A drone's battery door must snap shut by itself and open with one finger. As it closes, a 4.5 mm round keeper on the door slides along a slot in the box's flat side wall, standing 2.6 mm proud of it, and comes to rest at a point from which two M3 nuts in the wall lie 50 and 61 mm further on in the same direction. A switch behind the door pushes it open with 4 N; the catch works outdoors, and 150 are needed a year.

One leaf spring can be catch, spring and handle together, with no pivot to seize. I cut it from 301 spring strip, 0.46 mm thick and 14 wide, and bend it; stainless suits the rain.

Two screws hold the foot, and the free leaf starts 44 mm from the keeper. To pass, the keeper lifts it by 2.6 mm. That lift alone bends the root to 3 × 190,000 × 0.46 × 2.6 / (2 × 44²) = 176 MPa, far below what spring strip bears, and takes only about 2 N.

Once the foot is screwed down, the end turns up by 35° over 7 mm. The tip then stands 4 mm off the wall, so the keeper runs under it, and a finger finds it too. In strip this thin, square corners and raw edges can cut that finger, so I round the tip's two corners to 3 mm and have the lip's edges deburred. The keeper drops into an eye of 5.2 mm, 0.35 mm clear all round. I cut the eye 0.15 mm nearer the root, because the leaf reaches that much further once the wall presses it flatter. The switch's push then only pulls the leaf lengthwise, where it is stiff.

The leaf rises 1.5 mm near its root and comes down again beyond the eye, so that it rests on its toe. With a bend of 14° at the root, the toe would only just reach the wall and press on it with no force, so the leaf could rattle and a drone's vibration could work it off the keeper. I therefore bend the root by only 10.6°, which puts the free toe 3 mm below the foot. Screwed down, the toe then presses with about 1.6 N. The passing keeper bends the leaf by 2.7 + 2.6 = 5.3 mm in all, which makes 3 × 190,000 × 0.46 × 5.3 / (2 × 44²) = 359 MPa at the root and takes about 4 N: still well within what the strip bears and one finger lifts.

The part in build123d (millimetres):

```python
"""Hook. A leaf spring with its root at the origin. The closing door's keeper lifts its lip and snaps into its eye; a finger under the lip frees it.
Drawn free, as it is bent; screwed down, its toe presses on the wall."""

import math
from build123d import *

M3_CLEAR = 3.4
SHEET_T = 1.21
BEND_R = 1.5
HOOK_L = 44
HOOK_W = 14
HOOK_T = 0.46
HOOK_BEND_R = 2
HOOK_HOLE = 5.2
HOOK_FOOT = 22
HOOK_SCREW_X = (-17, -6)
HOOK_ARCH = (8, 1.5)
HOOK_TOE = 49.5
HOOK_PRELOAD = 3  # the free toe lies so far below the foot
HOOK_STRETCH = 0.15  # pressed flatter by the wall, the leaf carries its eye so far outward
HOOK_LIP = 7
HOOK_LIP_ANGLE = 30  # 35 once the foot is screwed down
HOOK_CORNER_R = 3  # for the finger; the lip's edges are deburred too


def sin(degrees):
    return math.sin(math.radians(degrees))


def cos(degrees):
    return math.cos(math.radians(degrees))


def bent(points, thickness=SHEET_T, radius=BEND_R):
    """The section of a folded sheet, from the corners of its middle line."""
    with BuildSketch() as section:
        with BuildLine() as line:
            FilletPolyline(points, radius=radius + thickness / 2)
            offset(line.wire(), thickness / 2, side=Side.BOTH, kind=Kind.INTERSECTION)
        make_face()
        for end, before in ((points[0], points[1]), (points[-1], points[-2])):
            with Locations(Pos(*end) * Rot(0, 0, math.degrees(math.atan2(end[1] - before[1], end[0] - before[0])))):
                Rectangle(thickness, thickness * 1.2, align=(Align.MIN, Align.CENTER), mode=Mode.SUBTRACT)
    return section.sketch


HOOK_LINE = [(x, z + HOOK_T / 2) for x, z in (
    (-HOOK_FOOT, 0), (0, 0), HOOK_ARCH, (HOOK_TOE, -HOOK_PRELOAD),
    (HOOK_TOE + HOOK_LIP * cos(HOOK_LIP_ANGLE), HOOK_LIP * sin(HOOK_LIP_ANGLE) - HOOK_PRELOAD))]

with BuildPart() as part:
    with BuildSketch(Plane.XZ):
        add(bent(HOOK_LINE, HOOK_T, HOOK_BEND_R))
    extrude(amount=HOOK_W / 2, both=True)
    fillet(part.faces().sort_by(Axis.X)[-1].edges().sort_by(SortBy.LENGTH)[:2], HOOK_CORNER_R)
    with Locations([(x, 0) for x in HOOK_SCREW_X]):
        Hole(M3_CLEAR / 2)
    with Locations((HOOK_L - HOOK_STRETCH, 0)):
        Hole(HOOK_HOLE / 2)

result = part.part
```
